This door closes the battery well in the belly of a 2.25 kg floor robot. Owners open it with a screwdriver, perhaps once in the robot's life.

Measure from the floor under the robot's centre, x right, y forward, z up.
- Recess in the belly: x ±46, y 31 to 75.5, corner radius 3, from z 10 up to a seat at z 13.8.
- Holes in that seat for our 2.2 mm thread-forming screws (head 4.2 across, 1.8 high, 6.5 long): x ±41.5, y 36.5 and 70.
- The 200 g pack spans x ±35, y 34.6 to 71.4, with its underside at z 13.2. A foam pad 2 mm thick goes between it and the door, squeezed to 1.4.
- Nothing may hang below z 10. The belly can land on a door sill with the robot's whole weight, 22 N.

Dust and wet floors below. 100,000 a year.

The pack and its squeezed foam put the plate's upper face at z 11.8. That leaves 1.8 mm above the belly line: 0.6 in which the plate can bow, and 1.2 of thickness, in moulded ABS. The plate is 0.3 mm smaller than its recess all round.

At the four screws, bosses 7.4 mm across rise to the seat at z 13.8. Two ribs 0.8 mm wide run from boss to boss, in front of the pack and behind it, and end at z 13.5, just short of the seat. Each head sits in a 4.8 mm counterbore with its bearing face at z 12, so it ends at z 10.2, 0.4 mm below the plate but just inside the belly. The screw clamps 1.8 mm of plastic and has 4.7 mm left for thread.

A sill pressing at the middle with 22 N would bow this plate, if it were free to tilt at its screws, by about 9 mm over the 83 mm between them. It can't go that far: the foam and the pack stop it within 1.4 mm. The mould simply opens and shuts, with its gate on the upper face, beside the pack, so that no stub hangs below the belly.

The ribs and the raised underside are there because the pack bears down on the plate for years. A flat plate 1.8 mm thick, flush with the belly, would bow by about 5 mm under 22 N if it were free to tilt. The pack's 2 N, spread over 70 mm, would then bow it by 5 x 2/22 x 0.72 = 0.33 mm at first, and creep in the ABS can double that. Even with its bosses held flat, the squeezed foam could push it down by up to 0.6 mm. So its middle would hang as much as 0.6 to 0.7 mm below z 10.

The ribbed plate, free to tilt, would bow by 9 x 2/22 x 0.72 = 0.59 mm under the pack. But its ribs end in bosses that the screws hold flat on the seat, which takes less than 3 N of each screw. That leaves a fifth, 0.12 mm. From rib to rib the plate bows by about 0.08 mm more, and creep can double the sum of 0.2 to 0.4 mm. The squeezed foam adds a push of its own. A soft, open-cell foam presses with about 3 kPa at this squeeze, or 8 N under the whole pack, and slackens as the plate gives way. With the middle down by 0.6 mm, about a third of that would be left, 2.7 N, but even after creep it takes 2 x 0.6/0.4 = 3 N to hold the plate there. So the middle, which starts at z 10.6, stays just above z 10, and your pad stays 2 mm thick. But it must be such a soft foam: a firm one would still press toward the pad's ends when it has gone slack at the middle, and could bow the plate past z 10.

The model, in CadQuery:

```python
"""Battery hatch. ."""

import cadquery as cq

DRAFT = 1
DEEP_DRAFT = 0.6
SMALL_CLEAR = 2.5
BELLY_Z = 10
FLOOR_Z = 12


def both(*points):
    """Each point on the right, then its twin on the left."""
    return [(side * x, y) for x, y in points for side in (1, -1)]


HATCH_FOOT_Z, HATCH_TOP_Z = 10.6, 11.8  # the foot lies above the belly line, so that the plate can bow under the pack
HATCH_RIB_YS, HATCH_RIB, HATCH_RIB_Z = (33.4, 73.1), 0.8, 13.5  # beside the pack, and just short of the seat
HATCH_SCREWS, HATCH_SEAT_Z = both((41.5, 36.5), (41.5, 70)), 13.8


def hatch_outline(grow=0):
    return cq.Sketch().rect(92 + 2 * grow, 44.5 + 2 * grow).vertices().fillet(3 + grow)


plate = (
    cq.Workplane("XY", origin=(0, (31 + 75.5) / 2, HATCH_FOOT_Z))
    .placeSketch(hatch_outline(-0.3))
    .extrude(HATCH_TOP_Z - HATCH_FOOT_Z, taper=DRAFT)
)

top = cq.Workplane("XY", origin=(0, 0, HATCH_TOP_Z))
bosses = top.pushPoints(HATCH_SCREWS).circle(7.4 / 2).extrude(HATCH_SEAT_Z - HATCH_TOP_Z, taper=DEEP_DRAFT)
ribs = (
    top.pushPoints([(0, y) for y in HATCH_RIB_YS])
    .rect(2 * 41.5, HATCH_RIB)  # from boss to boss
    .extrude(HATCH_RIB_Z - HATCH_TOP_Z, taper=DRAFT)
)


def holes(points, diameter, z0, z1):
    """Cored from z0."""
    return cq.Workplane("XY", origin=(0, 0, z0)).pushPoints(points).circle(diameter / 2).extrude(z1 - z0)


result = (
    plate.union(bosses)
    .union(ribs)
    .cut(holes(HATCH_SCREWS, 4.8, BELLY_Z, FLOOR_Z))
    .cut(holes(HATCH_SCREWS, SMALL_CLEAR, FLOOR_Z, HATCH_SEAT_Z))
)
```
